This is the visible front shell of a robot's tilting head, round a touch screen.

From the tilt axis, face upright, y rearward, mm:
- Rear shell: meets it at y 0, 462 wide, z −105 to 274; the two must line up.
- Face panel: 373×285×3, z −50 to 235, rounded, front at y −125, bonded.
- Display: case 306×192, centred at z 96.
- Carrier plate: front at y −108, 4.5 holes at (±168, 96), (±110, 210), (±110, −16).
- Camera: 9 mm lens at z 212; board front at y −112, holes at x ±14.
- Microphones under the crown: 2.5 ports at x ±23, y −28.
- Trim tape 6×1 round the sides at z 128.
- Soft chin skin: 270 wide, below z −59.

A visitor may pull with 100 N at the top edge. 1,000 a year, indoors; tools have no side actions.

ABS is tough enough for visitors' hands and moulds with a good visible surface. The mould opens fore and aft and parts at the rear shell's joint. The sides therefore narrow steadily toward the face, which gives the draft.

The panel sits in a 3 mm recess with a 3 mm floor behind it. Six bosses stand on that floor and reach the carrier plate, so the panel covers any sink marks they cause. A 100 N pull at the top edge, about the lowest screws, puts some 52 N on each top screw, which is little for a 4.2 mm tapping screw.

Display and lens pass openings with 1 mm and 0.5 mm of room all round. Eight tabs along the joint enter the rear shell and line the two up. The tape lies in a groove 1.1 mm deep. The groove widens from 6.3 mm at the joint to 8.7 mm at the face, because the mould half that leaves forward would catch on the edges of one that narrows, by up to 0.2 mm a side. At the face this leaves 1.3 mm of open groove on each side of the tape. The rear shell's designer is asked to start that shell's groove at the same 6.3 mm and to widen it rearward, so that the two meet without a step. The microphone ports face upward, across the mould's travel, and are drilled in a jig.

The part in build123d (millimetres):

```python
"""Head front."""

import functools
import math
from build123d import *

WALL = 3.2
DRAFT = 1
BOSS = {2.2: (5, 1.7), 3.5: (7, 2.7), 4.2: (8.4, 3.3)}  # tapping screw: boss and pilot hole
HEAD_SEAM = (231, 274, -105, 72, 4.0, 3.2)  # half width, top, bottom, widest line, fullness above and below it
HEAD_FACE, FACE_Y = (189, 237.5, -52.5, 82, 5.0, 3.9), -125
HEAD_BACK, BACK_Y = (105, 160, 15, 85, 3.2, 3.0), 155
FACE_RIM, FACE_T, FACE_GAP = 2.5, 3, 0.5
SCREEN_Z = 96
DISPLAY, DISPLAY_BACK = (306, 192), -108
CAMERA_Z, LENS_D = 212, 9
CAMERA_Y, CAMERA_SCREW_X = -112, 14
LINE_Z, LINE_W, LINE_DEEP = 128, 6, 1.1
PAD_HALF, PAD_TOPS, PAD_CORNER = 135, {-1: -59, 1: -49}, 14  # chin and nape are soft skins: whatever the pose, the hard shells stay 25 from the torso, as ISO 13854 asks for fingers
FACE_BOSSES = [(-168, 96), (168, 96), (-110, 210), (110, 210), (-110, -16), (110, -16)]
HEAD_TABS = (-128, -92, -52, -20, 20, 52, 92, 128)  # degrees from the crown
MIC_Y, MIC_SQUARE, MIC_PORT = -5, 46, 2.5
X = Vector(1, 0, 0)
Y = Vector(0, 1, 0)


def sin(degrees):
    return math.sin(math.radians(degrees))


def cos(degrees):
    return math.cos(math.radians(degrees))


def tan(degrees):
    return math.tan(math.radians(degrees))


def facing(at, way, across=None):
    """The plane through a point that looks along way."""
    way = Vector(way).normalized()
    return Plane(at, across or (Y if abs(way.X) > 0.99 else X - way * way.X), way)


def taper(plane, d, length, draft=DRAFT):
    """A round boss or pocket that widens from the plane on."""
    return Solid.make_cone(d / 2, d / 2 + length * tan(draft), length, plane)


def pilot(seat, screw, depth):
    """The cored hole in a boss for a tapping screw."""
    return taper(seat, BOSS[screw][1] + 0.1, depth, -0.55)


def tapered_pad(plane, wide, high, radius, length, draft=DRAFT):
    """A rib, pad or pocket with round corners that widens from the plane on."""
    with BuildPart() as pad:
        for along in (0, length):
            grow = along * tan(draft)
            with BuildSketch(plane.offset(along)):
                RectangleRounded(wide + 2 * grow, high + 2 * grow, radius + grow)
        loft(ruled=True)
    return pad.part


def squircle(half, top, bottom, mid, n_top, n_low, y=0.0, inset=0.0):
    """A full oval across y, as a face."""
    points = []
    for k in range(40):
        across, up = sin(9 * k), -cos(9 * k)
        n, high = (n_top, top - mid) if up > 0 else (n_low, mid - bottom)
        reach = (abs(across) ** n + abs(up) ** n) ** (1 / n)
        points.append(Vector((half - inset) * across / reach, y, mid + (high - inset) * up / reach))
    return Face(Wire([Edge.make_spline(points, periodic=True, parameters=list(range(41)))]))


@functools.cache
def head_body(side, inset=0.0):
    """Half of the head: side is -1 in front and 1 behind. Its outline runs from the seam to the flat end along a drafted quarter ellipse."""
    end, depth = (HEAD_FACE, -FACE_Y) if side < 0 else (HEAD_BACK, BACK_Y)
    draw, last, lean = HEAD_SEAM[0] - end[0], 86, 0.07
    sections = []
    for k in range(-1, 12):
        turn = last * (1 - (1 - k / 11) ** (1.5 if side < 0 else 1.1))
        along = sin(turn) / sin(last)
        share = lean * along + (1 - lean) * math.copysign(1 - cos(turn), k) / (1 - cos(last))
        rise, run = depth * cos(turn) / sin(last), draw * (lean * cos(turn) / sin(last) + (1 - lean) * abs(sin(turn)) / (1 - cos(last)))
        slope = math.hypot(rise, run)
        row = [a + (b - a) * share for a, b in zip(HEAD_SEAM, end)]
        sections.append(squircle(*row, side * (depth * along - inset * run / slope), inset * rise / slope))
    with BuildPart() as body:
        loft(sections)
        split(bisect_by=facing((0, -side * bool(inset), 0), Y * side))
    return body.part


def seam_tab(body, origin, way, length):
    """A rib on the wall of a front shell whose nose goes into the rear shell and lines the two up."""
    wall = body.find_intersection_points(Axis(origin + Y * -0.01, way))[-1]
    plane = Plane(wall[0], Vector(wall[1].X, 0, wall[1].Z), -Y)
    with BuildPart() as tab:
        add(tapered_pad(Plane(plane.from_local_coords((-2.5, 0, 0.6)), plane.x_dir, -Y), 8, 1.5, 0.4, length, 0.5))
        add(tapered_pad(Plane(plane.from_local_coords((-3.5, 0, -4)), plane.x_dir, -Y), 5.6, 1.3, 0.4, 4.8, 0.5))
    return tab.part


def tab_room():
    """What lies behind the seam, where the noses of the tabs stand."""
    return Solid.make_box(600, 6, 1200, Plane((-300, 0.5, -200)))


def line_band(side, wide, draft=0.0):
    """The slab at the height of the dark line, widest at the flat end, toward which the mould's outer half leaves."""
    depth = -FACE_Y if side < 0 else BACK_Y
    with BuildPart() as band:
        with BuildSketch(Plane.YZ):
            half = wide / 2 + (depth + 5) * tan(draft)
            Polygon((-side * 3, LINE_Z - wide / 2), (side * (depth + 2), LINE_Z - half), (side * (depth + 2), LINE_Z + half), (-side * 3, LINE_Z + wide / 2), align=None)
        extrude(amount=HEAD_SEAM[0] + 10, both=True)
    return band.part


def pad_opening(side, grow=0.0):
    """The opening for the soft pad under one head shell, widest at the seam."""
    depth, high = (-FACE_Y if side < 0 else BACK_Y) + 2, 80
    return tapered_pad(facing((0, side * depth, PAD_TOPS[side] - high / 2), -Y * side), 2 * (PAD_HALF + grow), high + 2 * grow, PAD_CORNER + grow, depth + 5, 0.55)


MIC_PORTS = {side: [(x, MIC_Y + side * MIC_SQUARE / 2, HEAD_SEAM[1]) for x in (-MIC_SQUARE / 2, MIC_SQUARE / 2)] for side in (-1, 1)}


def head_half(side, drilled):
    with BuildPart() as shell:
        add(head_body(side))
        add(head_body(side, WALL), mode=Mode.SUBTRACT)
        add(line_band(side, LINE_W + 0.2, 0.55) - head_body(side, LINE_DEEP), mode=Mode.SUBTRACT)
        add(pad_opening(side), mode=Mode.SUBTRACT)
        if drilled:
            with Locations(*MIC_PORTS[side]):
                Hole(MIC_PORT / 2, 10)
    return shell.part


def face_recess(grow=0.0):
    """The seat of the face panel; grown, the wall behind it."""
    floor = FACE_Y + FACE_T + grow
    with BuildPart() as recess:
        extrude(squircle(*HEAD_FACE, floor, FACE_RIM - FACE_GAP - 0.6 * grow), amount=FACE_T + 1, dir=-Y)
    return recess.part


drilled = True

floor = FACE_Y + FACE_T + 3
mid, room = head_body(-1, WALL / 2), head_body(-1, WALL)
with BuildPart() as shell:
    add(head_half(-1, drilled))
    add(face_recess(3))
    add(face_recess(), mode=Mode.SUBTRACT)
    with BuildSketch(Plane.XZ.offset(-floor - 1)):
        with Locations((0, SCREEN_Z)):
            RectangleRounded(DISPLAY[0] + 2, DISPLAY[1] + 2, 3)
        with Locations((0, CAMERA_Z)):
            Circle(LENS_D / 2 + FACE_GAP)
    extrude(amount=5, mode=Mode.SUBTRACT)
    bosses = [(x, DISPLAY_BACK, z, 4.2) for x, z in FACE_BOSSES] + [(x, CAMERA_Y, CAMERA_Z, 2.2) for x in (-CAMERA_SCREW_X, CAMERA_SCREW_X)]
    for x, y, z, screw in bosses:
        seat = facing((x, y, z), -Y)
        add(taper(seat, BOSS[screw][0], y - floor + 0.5))
        add(pilot(seat, screw, y - floor + 1), mode=Mode.SUBTRACT)
    for angle in HEAD_TABS:
        add(seam_tab(room, Vector(0, 0, HEAD_SEAM[3]), (sin(angle), 0, cos(angle)), 85) & (mid + tab_room()))

result = shell.part
```
